On the rear end of an actuator's shaft, something has to carry a small magnet round so that reed switches outside can sense both end positions.

The shaft is 7.98 diameter. Its last 8 mm has a flat 3 mm from the axis, ending in a shoulder; take that shoulder as zero. The carrier must not slip round or off, and has to come off again for service. It turns inside a plastic cover of 19.5 mm bore with a ceiling at 13.5 mm.

The magnet is a rod 3 x 6, parallel to the shaft, and should run as near to the cover's wall as is safe. Switches sit outside a 24 mm neck. The shaft swings 180 degrees, as fast as 0.04 s per quarter turn, and stops hard. M3 hardware is in stock. Make 5,000 a year.

Whatever surrounds the magnet must not shield it, so a plastic is right; PA6 is tough enough for the hard stops and holds a thread for a lightly loaded screw.

The D-shaped bore, 0.2 larger than the shaft, takes the turning load on the flat. An M3 set screw presses on that flat and keeps the lever from sliding off. To give it thread, a lug reaches 9.2 from the axis, about 6 mm of length, which matches an M3 x 6. The hole is drilled and tapped after moulding.

The magnet sits opposite the lug, 6.7 from the axis, in a blind hole 3.2 wide and 6 deep, and is bonded. That leaves about 1 mm of plastic toward the shaft and the same outside. Nothing reaches beyond a radius of about 9.45, so it clears the 9.75 of the cover. At 8 mm the lever is as long as the flat.

CAD program (CadQuery, mm):

```python
"""Magnet lever. z = 0 lies on the shoulder of the shaft's rear flat."""

import math

import cadquery as cq

M3 = 3
LEAD_IN = 0.3
DRAFT = 1
MOULD_PLAY = 0.2
SHAFT_D = 7.98
FLAT = 3
FLAT_REAR = 8
LEVER_HUB_D, LEVER_LUG_W, LEVER_LUG_X, LEVER_LUG_R = 12.4, 6, 9.2, 1
MAGNET_D, MAGNET_L, MAGNET_X, LOBE_D = 3, 6, -6.7, 5.4
tapped = True

hub_r, lug_y, lobe_r = LEVER_HUB_D / 2, LEVER_LUG_W / 2, LOBE_D / 2
hub_lug_x = math.sqrt(hub_r**2 - lug_y**2)
hub_lobe_x = -math.sqrt(hub_r**2 - lobe_r**2)
lever = (
    cq.Workplane("XY")
    .moveTo(hub_lug_x, -lug_y)
    .lineTo(LEVER_LUG_X - LEVER_LUG_R, -lug_y)
    .tangentArcPoint((LEVER_LUG_X, -lug_y + LEVER_LUG_R), relative=False)
    .lineTo(LEVER_LUG_X, lug_y - LEVER_LUG_R)
    .tangentArcPoint((LEVER_LUG_X - LEVER_LUG_R, lug_y), relative=False)
    .lineTo(hub_lug_x, lug_y)
    .threePointArc((0, hub_r), (hub_lobe_x, lobe_r))
    .lineTo(MAGNET_X, lobe_r)
    .threePointArc((MAGNET_X - lobe_r, 0), (MAGNET_X, -lobe_r))
    .lineTo(hub_lobe_x, -lobe_r)
    .threePointArc((0, -hub_r), (hub_lug_x, -lug_y))
    .close()
    .extrude(FLAT_REAR, taper=DRAFT)
)

bore_r = (SHAFT_D + MOULD_PLAY) / 2
flat_x = FLAT + MOULD_PLAY / 2
flat_y = math.sqrt(bore_r**2 - flat_x**2)
bore = (
    cq.Workplane("XY")
    .moveTo(flat_x, flat_y)
    .threePointArc((-bore_r, 0), (flat_x, -flat_y))
    .close()
    .extrude(FLAT_REAR)
)
lever = lever.cut(bore)
bore_edges = lever.faces("<Z").val().innerWires()[0].Edges()
lever = lever.newObject(bore_edges).chamfer(LEAD_IN)

lever = lever.cut(
    cq.Workplane("XY", origin=(MAGNET_X, 0, FLAT_REAR))
    .circle((MAGNET_D + MOULD_PLAY) / 2)
    .extrude(-MAGNET_L)
)
if tapped:
    lever = lever.cut(
        cq.Workplane("YZ", origin=(0, 0, FLAT_REAR / 2))
        .circle(M3 / 2)
        .extrude(LEVER_LUG_X)
    )

result = lever
```
